We need 300 a year of the piece that holds the two walls of a wafer cassette square and 87.2 mm apart at the top, through bakes at 200 °C and washing. From the point midway between the walls at the level of their upper screws, with y running to the rear, each wall has 3.4 mm holes at y -31 and 31, whose M3 screws reach 5.4 mm past its face, and mortises 10 × 3 mm, 2.4 deep, at y -20 and 20, 0.5 mm lower; the walls end 4 mm above that point, and the top wafer's upper face lies 9.7 mm below it. A hand may lean on the piece with 200 N, a sideways push puts 3.3 N m into each joint, and the wafer's centre, at y -7.5, has to stay visible from above.

Seeing the wafer's centre calls for an opening, while the lean calls for an unbroken strip from wall to wall. A scallop 69 mm wide therefore enters from the front and ends at y 5, 12.5 mm past the wafer's centre. The strip behind it is 36 mm wide and 6 mm thick: 200 × 87.2 / 4 = 4.4 N m gives 20 MPa.

The horns left beside the scallop are 9.1 mm wide, enough for the 7.8 mm deep drillings of the front screws. The 6 mm thickness leaves 1.5 mm of metal on either side of each M3 thread.

The plate is milled from 6061-T6 and hard anodised. Each joint edge gets its shoulder, tenons and threads in one set-up, because the shoulders set the gap between the walls. The tenons are 2 mm high and have 0.16 mm of play in the mortises before coating. They hold the level if a screw joint slips.

The part in CadQuery (millimetres):

```python
"""Top plate."""

import cadquery as cq

GAP = 87.2  # between the walls; the plate's width over its shoulders
EDGE_BREAK = 0.3  # most edges that are broken or polished off are drawn sharp
TOP_L = 82
TOP_T = 6
SCALLOP_R, SCALLOP_Y, HORN_CHAMFER = 34.5, -29.5, 2
TOP_SCREWS = [-31, 31]
MORTISE_L = 10
MORTISE_W = 3
TENON_H = 2
TENON_PLAY = 0.16  # 0.08 once both are coated
TENON_L, TENON_W = MORTISE_L - TENON_PLAY, MORTISE_W - TENON_PLAY
TENON_Z = -0.5  # under the row of screws, level with the walls' mortises
TOP_TENONS = [-20, 20]
SCREW_D = 3
SCREW_PITCH = 0.5
CORE_D = SCREW_D - SCREW_PITCH  # drill points and the chamfers of tapped holes are not drawn
FRAME_THREAD = 7
FRAME_DRILL = 7.8


def tapped_holes(ys):
    """Tapped holes in both joint edges."""
    places = [(y, 0) for y in ys]
    return (
        cq.Workplane("YZ", origin=(GAP / 2, 0, 0))
        .pushPoints(places)
        .circle(CORE_D / 2)
        .extrude(-FRAME_DRILL)
        .pushPoints(places)
        .circle(SCREW_D / 2)
        .extrude(-FRAME_THREAD)
        .mirror("YZ", union=True)
    )


def tenons(ys):
    return (
        cq.Workplane("YZ", origin=(GAP / 2, 0, 0))
        .pushPoints([(y, TENON_Z) for y in ys])
        .slot2D(TENON_L, TENON_W)
        .extrude(TENON_H)
        .mirror("YZ", union=True)
    )


plate = (
    cq.Workplane("XY")
    .moveTo(-GAP / 2, TOP_L / 2)
    .lineTo(-GAP / 2, -TOP_L / 2)
    .lineTo(-SCALLOP_R - HORN_CHAMFER, -TOP_L / 2)
    .lineTo(-SCALLOP_R, -TOP_L / 2 + HORN_CHAMFER)
    .lineTo(-SCALLOP_R, SCALLOP_Y)
    .threePointArc((0, SCALLOP_Y + SCALLOP_R), (SCALLOP_R, SCALLOP_Y))
    .lineTo(SCALLOP_R, -TOP_L / 2 + HORN_CHAMFER)
    .lineTo(SCALLOP_R + HORN_CHAMFER, -TOP_L / 2)
    .lineTo(GAP / 2, -TOP_L / 2)
    .lineTo(GAP / 2, TOP_L / 2)
    .close()
    .extrude(TOP_T / 2, both=True)
    .faces("|Z")
    .edges("not(<X or >X)")
    .chamfer(EDGE_BREAK)
    .union(tenons(TOP_TENONS))
    .cut(tapped_holes(TOP_SCREWS))
)

result = plate
```
